This plate closes the top of a folding drone's hub. Measure from the hub axis; eight arms lie every 45° from 22.5°.

- Arm brackets, 44 mm wide: two M3 screws each at radius 190, 18.2 either side of the arm line, and a 7 mm locating post at radius 171. Full thrust pushes each bracket inward with 210 N.
- Arm tails sweep through a path 24 wide, from radius 181 outward. Latch levers pass 2.5 above the bracket tops.
- Pillars: M2.5 at radius 134, at 45° and every 90°.
- A flush lid, 207.4 across, hangs on tabs with M3 holes at radius 112, at 25, 67.5, 112.5, 155, 202.5, 247.5, 292.5 and 337.5°. Cable openings in its edge, 55 wide, at 0° and every 45°, must continue to about radius 115.

Add spare M2.5 holes for aerials. 500 a year, from a shop that doesn't work carbon fibre.

The latch levers leave 2.5 mm above the brackets, so the plate is 2 mm thick. It is routed from phenolic laminate sheet, which the shop can work and which needs no tooling of its own.

The outline is an octagon 294 mm across flats with eight fingers 46 mm wide, just over the brackets' width, ending at radius 195. Each finger has an open slot 26 mm wide from radius 178.5, which clears the arm's tail by 1 mm a side. Beside the slot two strips of 10 mm remain. Less the screw holes they have 26 mm², so 210 N gives 8 MPa even if the screws' grip carries all of it. Inner corners have 8 mm radii where the fingers meet the octagon.

The post's hole is 7.3 mm and locates the bracket, while the M3 holes are 3.4 mm and only clamp. The lid's opening is 208 mm across, 0.3 mm clear all round. The cable windows run out to radius 119, which leaves a continuous rim outside them for the pillars and the spare holes.

The model, in FreeCAD:

```python
"""Upper plate."""

import math
import FreeCAD as App
import Part
from FreeCAD import Vector

M3_CLEAR = 3.4
M25_CLEAR = 2.9
ARMS, FIRST_ARM = 8, 22.5
PLATE_T = 2
HUB_APOTHEM, FINGER_R, FINGER_W = 147, 195, 46
NOTCH_R, NOTCH_W = 178.5, 26
WINDOW_IN, WINDOW_OUT, WINDOW_IN_W, WINDOW_OUT_W = 90, 119, 48, 62
LID_R = 104
TAB_PITCH = 16
TAB_ANGLES = (25, 67.5, 112.5, 155, 202.5, 247.5, 292.5, 337.5)  # unevenly spaced, so that the lid and its sensors go on one way only
PILLAR_R = 134
SPARE_HOLE_R, SPARE_HOLES = 141, [(125, 44), (125, 69), (-15, -130), (10, -140)]  # for aerials and other fittings
PIVOT_R = 201
BRACKET_BACK = -30
BRACKET_ROW = 18.2
BRACKET_SCREWS = [(-11, -BRACKET_ROW), (-11, BRACKET_ROW)]
POST_D = 7


def polar(radius, angle):
    return radius * math.cos(math.radians(angle)), radius * math.sin(math.radians(angle))


PILLARS = [polar(PILLAR_R, 45 + 90 * k) for k in range(4)]


def prism(points):
    corners = [Vector(x, y, 0) for x, y in points]
    return Part.Face(Part.makePolygon(corners + corners[:1])).extrude(Vector(0, 0, PLATE_T))


def upright_edges(shape):
    return [e for e in shape.Edges if e.BoundBox.ZLength > PLATE_T / 2]


def rounded(points, radius):
    block = prism(points)
    return block.makeFillet(radius, upright_edges(block))


def hole(radius, x, y):
    return Part.makeCylinder(radius, PLATE_T, Vector(x, y, 0))


def around(shape, first_angle):
    return [shape.rotated(Vector(0, 0, 0), Vector(0, 0, 1), first_angle + 360 / ARMS * k) for k in range(ARMS)]


def hub_outline():
    corner_r = HUB_APOTHEM / math.cos(math.pi / ARMS)
    outline = prism([polar(corner_r, FIRST_ARM + 360 / ARMS * k) for k in range(ARMS)])
    finger = Part.makeBox(60, FINGER_W, PLATE_T, Vector(FINGER_R - 60, -FINGER_W / 2, 0))
    outline = outline.multiFuse(around(finger, FIRST_ARM)).removeSplitter()
    outline = outline.makeFillet(8, [e for e in upright_edges(outline) if math.hypot(e.CenterOfMass.x, e.CenterOfMass.y) < FINGER_R])
    outline = outline.makeFillet(3, [e for e in upright_edges(outline) if math.hypot(e.CenterOfMass.x, e.CenterOfMass.y) > FINGER_R])
    holes = []
    for x, y in BRACKET_SCREWS:
        holes += around(hole(M3_CLEAR / 2, PIVOT_R + x, y), FIRST_ARM)
    holes += [hole(M25_CLEAR / 2, x, y) for x, y in PILLARS]
    return outline.cut(holes)


def hub_windows():
    window = rounded([(WINDOW_IN, -WINDOW_IN_W / 2), (WINDOW_OUT, -WINDOW_OUT_W / 2), (WINDOW_OUT, WINDOW_OUT_W / 2), (WINDOW_IN, WINDOW_IN_W / 2)], 5)
    return around(window, 0)


plate = hub_outline().cut(hub_windows())
plate = plate.cut(hole(LID_R, 0, 0))

notch = rounded([(NOTCH_R, -NOTCH_W / 2), (NOTCH_R + 30, -NOTCH_W / 2), (NOTCH_R + 30, NOTCH_W / 2), (NOTCH_R, NOTCH_W / 2)], 5)
plate = plate.cut(around(notch, FIRST_ARM))  # the root's tail swings through

holes = around(hole(POST_D / 2 + 0.15, PIVOT_R + BRACKET_BACK, 0), FIRST_ARM)
holes += [hole(M3_CLEAR / 2, *polar(LID_R + TAB_PITCH / 2, angle)) for angle in TAB_ANGLES]
holes += [hole(M25_CLEAR / 2, x, y) for x, y in SPARE_HOLES + [polar(SPARE_HOLE_R, 45 + 90 * k) for k in range(4)]]
plate = plate.cut(holes).removeSplitter()

result = plate
Part.show(result)
```
